- Guards a cable bundle where it leaves either end of a steel tube in a robot's turning joint.
- Tube: bore Ø34, outside Ø40. Inside each end is a groove of Ø34.8, from 3.3 to 6.2 mm deep, measured from the end face.
- Bundle: about 22 mm across, rubber and plastic sheaths. It twists by up to 170° each way and may lean on the mouth.
- The tube is pushed through a lip seal made for a Ø40 shaft with this part already on its end.
- Temperature: −20 °C in transport to 60 °C in use. No grease reaches it.
- Needed: 800 a year, two for each robot.

Cables rub here, so I choose acetal, turned from rod: it is smooth and softer than the tube's steel edge. The bore is 30 mm and flares to 37 mm at the mouth, so the bundle meets no square corner there.

A press fit alone would not last. The body is Ø34.08 in a Ø34 bore, and acetal shrinks about 98 × 10⁻⁶ per kelvin more than steel. The 0.08 mm is gone after 0.08 / (34 × 98 × 10⁻⁶) = 24 K of cooling.

A barb 0.3 mm high therefore snaps into the tube's groove. It has a 2 mm ramp for pushing in and a square back. The collar is Ø39, so it covers most of the tube's end and stays within its Ø40.

The collar does not lead the tube into the seal. The free lip of a Ø40 seal is about 1 mm smaller than its shaft and needs a slope that starts at about Ø37; the collar starts at Ø38.4, with a chamfer of only 0.3 mm. The lip can catch there, or on the tube's edge behind the collar, and then leak. So the tube must go through under a greased mounting sleeve, about 0.3 mm thick, that covers the collar and the tube's edge and tapers to Ø37 at its nose. The sleeve is pulled off once it is through.

CAD program (FreeCAD, mm):

```python
"""Tube bush."""

import FreeCAD as App
import Part
from FreeCAD import Vector

BARB = 0.3
BARB_RAMP = 2
BARB_LENGTH = 2.5
TUBE_BORE = 34
TUBE_BUSH_DEPTH = 6

start = -TUBE_BUSH_DEPTH
edge = 0.3
barb_r = TUBE_BORE / 2 + BARB
neck_r = (TUBE_BORE + 0.08) / 2
flange_r = 39 / 2

# corners (radius, z), from the bottom up
outside = [
    (TUBE_BORE / 2 - edge, start),
    (TUBE_BORE / 2, start + edge),
    (barb_r, start + BARB_RAMP),
    (barb_r, start + BARB_LENGTH),
    (neck_r, start + BARB_LENGTH),
    (neck_r, 0),
    (flange_r - edge, 0),
    (flange_r, edge),
    (flange_r, 4 - edge),
    (flange_r - edge, 4),
]
inside = [
    (30 / 2 + edge, start),
    (30 / 2, start + edge),
    (30 / 2, -1),
    (31 / 2, 1),
    (34 / 2, 3),
    (37 / 2, 4),
]

corners = outside + inside[::-1]
points = [Vector(r, 0, z) for r, z in corners]
profile = Part.Face(Part.makePolygon(points + points[:1]))

result = profile.revolve(Vector(0, 0, 0), Vector(0, 0, 1), 360)
Part.show(result)
```
